This is the left finger of a small gripper that picks up stones. It has no motor: the right finger drives it through gear teeth.

Datum: its pivot, a fixed upright 3 mm pin, x pointing ahead, z = 0 at the root's underside. The right finger's pivot is 12 mm to the right. That finger has teeth of module 1.5, eight to the full circle, at a pressure angle of 25°. With both fingers straight, one of its teeth points at you. Both turn 19° either way.

The hand leaves 10.6 mm of height for the root, out to x = 9.5. Two rubber pads, each 3 mm thick, are glued on above and below. They lie from x = 18 to 43, with their backs 16 mm left of the pivot.

The grip is 7 N at x = 32, and twice that if the servo stalls. -30 °C, two a year.

Seven newtons at 32 mm make 0.22 N m, which puts 37 N on a tooth at 6 mm radius. Over a root 10 mm high that is roughly 10 MPa in the tooth, and twice that at a stall. Sintered PA12 carries it, and it forms module 1.5 teeth cleanly without a cutter.

A 38° swing needs only a sector, so there are four teeth. They are set half a pitch off, so that a gap faces the other finger's middle tooth. With 0.4 mm of backlash the pair stays free in the cold. The bore is 3.3 mm on the 3 mm pin.

From the root a curved prong, 7.5 mm wide, bows outward to leave room for the stone. Past the hand, between x = 10 and 18, it ramps from 10 to 14 mm in height. Rebates 3 mm deep, top and bottom, then take the pads flush and give their glue a floor.

The model, in CadQuery:

```python
"""Idle finger."""

import math
import cadquery as cq

PUSH_FIT = 0.3
FINGER_ROOT = 10
FINGER_PIN = 3
FINGER_MODULE, FINGER_TEETH, FINGER_PRESSURE, FINGER_BACKLASH = 1.5, 8, 25, 0.4
FINGER_Y, FINGER_W, FINGER_H, FINGER_RAMP = FINGER_MODULE * FINGER_TEETH / 2, 7.5, 14, (10, 18)
FINGER_ARC = [(0, 0), (16, 15), (39, 15)]
PAD_T, PAD_BACK = 3, 16  # two rubber ribs on each finger cup a stone from above and below
PAD_EDGE = [(18, 7.5), (25, 8.5), (32, 11.5), (39, 9), (43, 9)]  # their notch toes in toward the tips


def slab(xs, ys, zs):
    """A block between two values of x, y and z."""
    size = [abs(b - a) for a, b in (xs, ys, zs)]
    return cq.Workplane("XY").box(*size).translate(tuple(sum(pair) / 2 for pair in (xs, ys, zs)))


def polar(radius, degrees):
    return radius * math.cos(math.radians(degrees)), radius * math.sin(math.radians(degrees))


def span(size, middle=0):
    return middle - size / 2, middle + size / 2


def gear_tooth(centre):
    """One involute tooth that points along the angle centre."""
    pitch, alpha = FINGER_Y, math.radians(FINGER_PRESSURE)
    base, tip = pitch * math.cos(alpha), pitch + 0.9 * FINGER_MODULE
    involute = lambda a: math.tan(a) - a
    half = (math.pi * FINGER_MODULE / 2 - FINGER_BACKLASH / 2) / (2 * pitch) + involute(alpha)
    flank = [(FINGER_W / 2, half + 0.08)] + [(r, half - involute(math.acos(min(base / r, 1)))) for r in (base + (tip - base) * k / 4 for k in range(5))]
    return [polar(r, centre - math.degrees(a)) for r, a in flank] + [polar(r, centre + math.degrees(a)) for r, a in flank[::-1]]


def arc_slot(points, width, z, height):
    """A round-ended bar of constant width along the arc through three points."""
    start, middle, end = [cq.Vector(x, y, 0) for x, y in points]
    arc = cq.Edge.makeThreePointArc(start, middle, end)
    centre = arc.arcCenter()

    def beside(point, distance):
        return (point + (point - centre).normalized() * distance).toTuple()[:2]

    r = width / 2
    start_cap = (start - arc.tangentAt(0) * r).toTuple()[:2]
    end_cap = (end + arc.tangentAt(1) * r).toTuple()[:2]
    return (
        cq.Workplane("XY", origin=(0, 0, z))
        .moveTo(*beside(start, r))
        .threePointArc(beside(middle, r), beside(end, r))
        .threePointArc(end_cap, beside(end, -r))
        .threePointArc(beside(middle, -r), beside(start, -r))
        .threePointArc(start_cap, beside(start, r))
        .close()
        .extrude(height)
    )


def finger(side, teeth):
    """A curved prong whose root is a gear sector, with a rebate for a pad above and below; side is +1 for the left one."""
    (start, end), (low, high), tip = FINGER_RAMP, span(FINGER_H, FINGER_ROOT / 2), PAD_EDGE[-1][0]
    prong = arc_slot([(x, side * y) for x, y in FINGER_ARC], FINGER_W, low, FINGER_H)
    for root, face in ((0, low), (FINGER_ROOT, high)):
        ramp = (
            cq.Workplane("XZ")
            .polyline([(-FINGER_W, root), (start, root), (end, face), (-FINGER_W, face)])
            .close()
            .extrude(tip, both=True)
        )
        rebate = slab((PAD_EDGE[0][0], tip), (0, side * PAD_BACK), (face, face + math.copysign(PAD_T, root - face)))
        prong = prong.cut(ramp).cut(rebate)
    gear = cq.Workplane("XY").circle(FINGER_Y - 1.15 * FINGER_MODULE).extrude(FINGER_ROOT)
    for k in teeth:
        tooth = cq.Workplane("XY").polyline(gear_tooth(-side * 90 + k * 360 / FINGER_TEETH)).close().extrude(FINGER_ROOT)
        gear = gear.union(tooth)
    return prong.union(gear)


def make_idle_finger():
    prong = finger(1, [k + 0.5 for k in range(-2, 2)])
    pin_hole = cq.Workplane("XY").circle((FINGER_PIN + PUSH_FIT) / 2).extrude(FINGER_ROOT)
    return prong.cut(pin_hole)


result = make_idle_finger()
```
